The rod of a robot's balancing cylinder only ever pulls: 37 kN with the arm at rest and level, 63 kN if the oil reaches its 400 bar limit. Take the piston's front face as zero.

The piston is 28 mm thick and threaded M24 right through. At 384 mm comes the face of the rod eye, threaded M24, 32 deep. Both must be tightened until they cannot open under load, and the piston is already in the cylinder when the eye goes on.

Between them the rod slides through a gland of 40.1 mm bore, with a 40 mm seal and wiper that are pushed on over the eye's end. The gland's outer face never comes closer than 50 mm to the eye. Expect clay dust on the exposed length. Quantity: 1,500 a year.

The seal sets 40 mm, which is more than the pull needs, so the threads decide the strength. Each M24 end is tightened to 400 N m, about 83 kN. That exceeds the 63 kN limit load, and the shoulders stay closed. The thread reliefs of 19.6 mm are the weakest sections: 83 kN / 302 mm² = 275 MPa, which calls for 42CrMo4.

The rod is turned and threaded, then ground and hard-chromed against dust and wear.

Tightening the eye needs a grip that never touches the sealed surface. The last 24 mm before the eye is a 36 mm neck with two flats, 30 across and 18 long. Since the gland stays 50 mm away, the neck never enters the seal.

A 4 mm cone between neck and full diameter spreads the seal and wiper as they are pushed on.

The model, in CadQuery:

```python
"""Piston rod."""

import cadquery as cq

ROD_D = 40
ROD_THREAD = 24
ROD_LENGTH = 384
ROD_STUD = 27
ROD_NECK, ROD_FLATS = (36, 24), (30, 18)  # size and length of each; a spanner holds the rod here, clear of the seals, while piston and eye are tightened to 400 N m (83 kN)


def piston_rod_profile():
    """Half section of the rod as (radius, z) corners."""
    relief, (neck, length) = ROD_THREAD - 4.4, ROD_NECK
    edge = 2
    shoulder, end = ROD_LENGTH - length, ROD_LENGTH + ROD_STUD
    return [
        (0, -ROD_STUD),
        (ROD_THREAD / 2 - edge, -ROD_STUD),
        (ROD_THREAD / 2, -ROD_STUD + edge),
        (ROD_THREAD / 2, -6),
        (relief / 2, -6),
        (relief / 2, 0),
        (ROD_D / 2, 0),
        (ROD_D / 2, shoulder - 4),  # ISO 5597
        (ROD_D / 2 - 1.5, shoulder),
        (neck / 2, shoulder),
        (neck / 2, ROD_LENGTH),
        (relief / 2, ROD_LENGTH),
        (relief / 2, ROD_LENGTH + 6),
        (ROD_THREAD / 2, ROD_LENGTH + 6),
        (ROD_THREAD / 2, end - edge),
        (ROD_THREAD / 2 - edge, end),
        (0, end),
    ]


flats, length = ROD_FLATS
rod = cq.Workplane("XZ").polyline(piston_rod_profile()).close().revolve(360, (0, 0, 0), (0, 1, 0))
spanner_cuts = (
    cq.Workplane("XY", origin=(0, 0, ROD_LENGTH))
    .pushPoints([(side * (flats / 2 + 5), 0) for side in (1, -1)])
    .box(10, ROD_D, 2 * length)
)

result = rod.cut(spanner_cuts)
```
